- Joins two parallel rails to a flat plate under a drone. Two hang the rails from the belly; two more, turned over, hang the battery tray from the rails.
- Datum: the plate's face, midway between the rails.
- Rails: phenolic laminate tubes, 12 mm outside, 1 mm wall, axes 30 mm to each side and 9 mm from the plate.
- Two M3 x 16 screws come through the plate, which is 2 mm thick, 42 mm to each side.
- The opposite plate lies 18 mm from the datum face.
- Battery and tray weigh 2.1 kg. At 3 g a pair carries 62 N, so one clamp takes 31 N. The rails must not slide or turn.
- 800 a year. Outdoors, with constant vibration.

Two screws have to fix the clamp and also grip the rails. So each rail's ring is slit 2 mm wide toward the outside, and the screw crosses the slit. It passes freely through the near jaw and threads into the far one, which has 5 mm of thread. Tightening draws the clamp to its plate and closes the ring.

The slit stays open on the rail, so only the torque limits the squeeze. The screw sits 19.3 mm from the middle of the ring's inner wall and the rail's axis 7.3 mm, so the rail feels 2.65 times the screw's pull. At 1 N m, usual for M3, the pull is about 1.7 kN and the squeeze 4.4 kN: 275 MPa in the rail's two walls of 8 x 1 mm, which crushes laminate. Tighten to 0.15 N m: 250 N of pull, 660 N of squeeze and 41 MPa. With friction of 0.2 each ring then holds about 260 N, against the 16 N that its rail brings. Medium-strength threadlocker keeps such lightly tightened screws from shaking loose.

The load is small, so the section follows stiffness and thread length: 8 mm thick, a 6 mm bar between the rails, and 2.5 mm of wall round each 12.05 mm bore. The rings end 17.5 mm from the plate and leave 0.5 mm to the one opposite.

6061 aluminium is springy enough for the slit and holds the threads. The outline, bores and slits are milled from one side, with 3.2 mm inside corners. The bores' edges are bevelled to let the rails in.

The part in OpenSCAD (millimetres):

```openscad
// Rail clamp. Lies on its plate with y = 0; the screws that hold it there also tighten the slit rings on the rails.

$fn = 96;

CLEAR_M3 = 3.4;
LEAD_IN = 0.4;
RAIL_D = 12;
RAIL_Y = 30;
RAIL_DROP = 9;
CLAMP_T = 8;
CLAMP_SCREW_Y = 42;
CLAMP_END = 47;
CLAMP_SLIT = 2;
SIDES = [-1, 1];

ring = RAIL_DROP - 0.5;
jaw = RAIL_DROP + 6;
bore_r = RAIL_D / 2 + 0.025;
eps = 0.01;

// Holes that start at the points and run along +y.
module hole(d, depth, points) {
    for (p = points)
        translate(p)
            rotate([-90, 0, 0])
                translate([0, 0, -eps])
                    cylinder(d = d, h = depth + 2 * eps);
}

module lead_in() {
    translate([0, 0, -eps])
        cylinder(r1 = bore_r + LEAD_IN + eps, r2 = bore_r - eps, h = LEAD_IN + 2 * eps);
}

module outline() {
    difference() {
        offset(r = -3.2) offset(delta = 3.2) {
            translate([-CLAMP_END, 0])
                square([2 * CLAMP_END, 6]);
            for (s = SIDES) {
                translate([s * (RAIL_Y + CLAMP_END) / 2, jaw / 2])
                    square([CLAMP_END - RAIL_Y, jaw], center = true);
                translate([s * RAIL_Y, RAIL_DROP])
                    circle(ring);
            }
        }
        for (s = SIDES) {
            translate([s * RAIL_Y, RAIL_DROP])
                circle(bore_r);
            translate([s * CLAMP_END, RAIL_DROP])
                square([2 * (CLAMP_END - RAIL_Y), CLAMP_SLIT], center = true);
        }
    }
}

difference() {
    linear_extrude(CLAMP_T, center = true)
        outline();
    for (face = SIDES, s = SIDES)
        translate([s * RAIL_Y, RAIL_DROP, face * CLAMP_T / 2])
            rotate([face > 0 ? 180 : 0, 0, 0])
                lead_in();
    hole(CLEAR_M3, RAIL_DROP, [for (s = SIDES) [s * CLAMP_SCREW_Y, 0, 0]]);
    hole(3, jaw - RAIL_DROP, [for (s = SIDES) [s * CLAMP_SCREW_Y, RAIL_DROP, 0]]);
}
```
